Each finger of a hand-posed robotic hand bends at its knuckle and also fans sideways. One piece joins the two hinges. All positions count from the knuckle's axis.

- Finger side: two friction washers with 6 mm between them, on a 2.99 mm pivot. A 2 mm pin, carried by the finger at 4.5 mm from the axis, must be stopped at 0° and 90°.
- Palm side: a fanning pivot with a 3.99 mm shank, 10 mm down and square to the knuckle's axis.
- A fixed 2 mm pin, 16.3 mm down, must limit fanning to 10° each way.
- A bronze seat, 8 mm wide, supports the piece from 6 to 22 mm down; its face is 0.3 mm to the palm side of the axis. Springs press from behind with 185 N.
- A 30 N push from the palm side acts 92 mm above the knuckle.
- Friction is dry, indoors. 80 are needed a year.

Two hinges at right angles and a hard push point to solid steel: 420, bought quenched and tempered, milled from a block and passivated.

The side profile is cut in one direction. It has a round head with two teeth, between which the finger's pin runs from 0° to 90°, and a flat lug below.

The head is 6 mm wide to fit between the washers, but the lug is 10 mm. At the fanning bore, 30 N x 102 mm acts on (10 − 4.03) x 3.5² / 6 = 12.2 mm³, or 250 MPa. At 6 mm wide it would be about 760 MPa, and the steel would yield. Fillets of 1 mm ease the step between head and lug.

The lug runs to 22.5 mm down, so it covers the whole seat. With 12 mm of seat below the pivot, the springs keep it down up to about 19 N on the fingertip.

Fanning needs no teeth. The fixed pin stands in a 4.2 mm hole, and 1.1 mm of play at 6.3 mm radius gives the 10°.

CAD program (build123d, mm):

```python
"""Knuckle block. The knuckle's axis is the Z axis, down is -X and the palm side is +Y. The lug lies from Z = 0 to Z = 10."""

import math
from collections import namedtuple
from functools import cache
from build123d import *

Hinge = namedtuple("Hinge", "m pitch relief neck")
LIGHT, HEAVY = Hinge(3, 0.35, 0.6, 2.5), Hinge(4, 0.5, 0.9, 3.3)
REAM_OVER = 0.03
BORE, HEAVY_BORE = LIGHT.m + REAM_OVER, HEAVY.m + REAM_OVER
MOUTH = 0.3
WASHER_T = 0.5
PIN = 2  # hardened dowels ISO 8734 m6
EYE_R = 3.2  # metal round a pivot
TOOTH_R, CORNER_R = 5, 1.1
LINK_T, LEAF_T, LUG_T = 2, 2, 3.5
LEAF_Z = LINK_T / 2 + WASHER_T  # from the finger's middle to the inner faces of its two inner plates
LEAF_OUT = LEAF_Z + LEAF_T
BLOCK_T = 2 * (LEAF_OUT - WASHER_T)
SPREAD_DROP = 10  # from the knuckle down to the spread pivot
SPREAD_STOP_R = 6.3
SPREAD_HOLE = 4.2
LUG_W, LUG_FILLET = 10, 1
BLOCK_SHOULDER, BLOCK_TAIL = 5.8, 22.5  # from the knuckle down to the lug's two ends
LUG_FRONT = LUG_T - EYE_R
Size = namedtuple("Size", "name lengths bends root middle tip dome head ear screws groove")
FINGER_BENDS, FINGER_EAR, FINGER_SCREWS = (90, 100, 80), (6, 6.5), ((18.5, 4.5), (27, 4.5))
LONG = Size("Long finger", (41, 22, 29), FINGER_BENDS, (8.9, 8.8, 7.9), (7.7, 6.8), (7, 7.2), 10, 1, FINGER_EAR, FINGER_SCREWS, 6.5)


def turned(angle, x, y, about=(0, 0)):
    c, s = math.cos(math.radians(angle)), math.sin(math.radians(angle))
    return about[0] + x * c - y * s, about[1] + x * s + y * c


def outline(discs):
    """The face inside a line drawn taut, anticlockwise, round discs (x, y, radius); a negative radius gives a hollow corner."""
    normals = [math.atan2(b[1] - a[1], b[0] - a[0]) - math.acos((a[2] - b[2]) / math.dist(a[:2], b[:2])) for a, b in zip(discs, discs[1:] + discs[:1])]
    spot = lambda disc, angle: Vector(disc[0] + disc[2] * math.cos(angle), disc[1] + disc[2] * math.sin(angle))
    edges = []
    for k, disc in enumerate(discs):
        way = math.copysign(1, disc[2])
        sweep = way * (way * (normals[k] - normals[k - 1]) % math.tau)
        if 1e-6 < abs(sweep) < math.tau - 1e-6:
            edges.append(Edge.make_three_point_arc(*(spot(disc, normals[k - 1] + sweep * f) for f in (0, 0.5, 1))))
        edges.append(Edge.make_line(spot(disc, normals[k]), spot(discs[(k + 1) % len(discs)], normals[k])))
    return Face(Wire(edges))


def brick(x, y, z):
    """A box between two values on each axis."""
    return Pos(min(x), min(y), min(z)) * Solid.make_box(*(abs(b - a) for a, b in (x, y, z)))


def rod(d, start, way, length):
    return Solid.make_cylinder(d / 2, length, Plane(start, z_dir=way))


def mouth(d):
    """Diameter of a bore's countersink."""
    return round(d + 2 * MOUTH, 1)


def sunk(d, start, way, length):
    """A bore with a countersunk mouth."""
    return rod(d, start, way, length) + Solid.make_cone(mouth(d) / 2, 0, mouth(d) / 2, Plane(start, z_dir=way))


def rim(first, last, x=0):
    """Discs round a tongue's end, on which the stop pin runs between two teeth from one angle to the other."""
    tooth = [(3.4, 2, 1.2), (TOOTH_R, PIN / 2 + 0.3, 0.3), (4.35, PIN / 2 - CORNER_R, -CORNER_R)]
    return [*((*turned(first, out, -aside, (x, 0)), r) for out, aside, r in tooth), (x, 0, EYE_R),
            *((*turned(last, out, aside, (x, 0)), r) for out, aside, r in tooth[::-1])]


FLANK = (LUG_W - BLOCK_T) / 2  # a head stands so far in from each side of its lug


def flanks(shoulder):
    """What is cut from both sides of a head, from its lug's shoulder on."""
    with BuildPart() as room:
        for z in ((-10, FLANK), (LUG_W - FLANK, 20)):
            add(brick((shoulder, 20), (-20, 20), z))
        fillet(room.edges().filter_by(Axis.Y), LUG_FILLET)
    return room.part


def head_bore(size):
    return sunk(BORE, (0, 0, (LUG_W + size.head * BLOCK_T) / 2), (0, 0, -size.head), BLOCK_T)


BLOCK_DISCS = [*rim(0, FINGER_BENDS[0]), (-4.9, LUG_FRONT + 1.2, -1.2), (0.3 - BLOCK_TAIL, LUG_FRONT - 0.3, 0.3), (0.3 - BLOCK_TAIL, 0.3 - EYE_R, 0.3)]
BLOCK_PIVOT_AT, BLOCK_STOP_AT = ((-drop, -EYE_R, LUG_W / 2) for drop in (SPREAD_DROP, SPREAD_DROP + SPREAD_STOP_R))  # across the lug


@cache
def make_knuckle_block():
    with BuildPart() as block:
        extrude(outline(BLOCK_DISCS), LUG_W, dir=(0, 0, 1))
        add(flanks(-BLOCK_SHOULDER), mode=Mode.SUBTRACT)
        add(head_bore(LONG), mode=Mode.SUBTRACT)
        add(sunk(HEAVY_BORE, BLOCK_PIVOT_AT, (0, 1, 0), LUG_T), mode=Mode.SUBTRACT)
        add(rod(SPREAD_HOLE, BLOCK_STOP_AT, (0, 1, 0), LUG_T), mode=Mode.SUBTRACT)
    return block.part


result = make_knuckle_block()
```
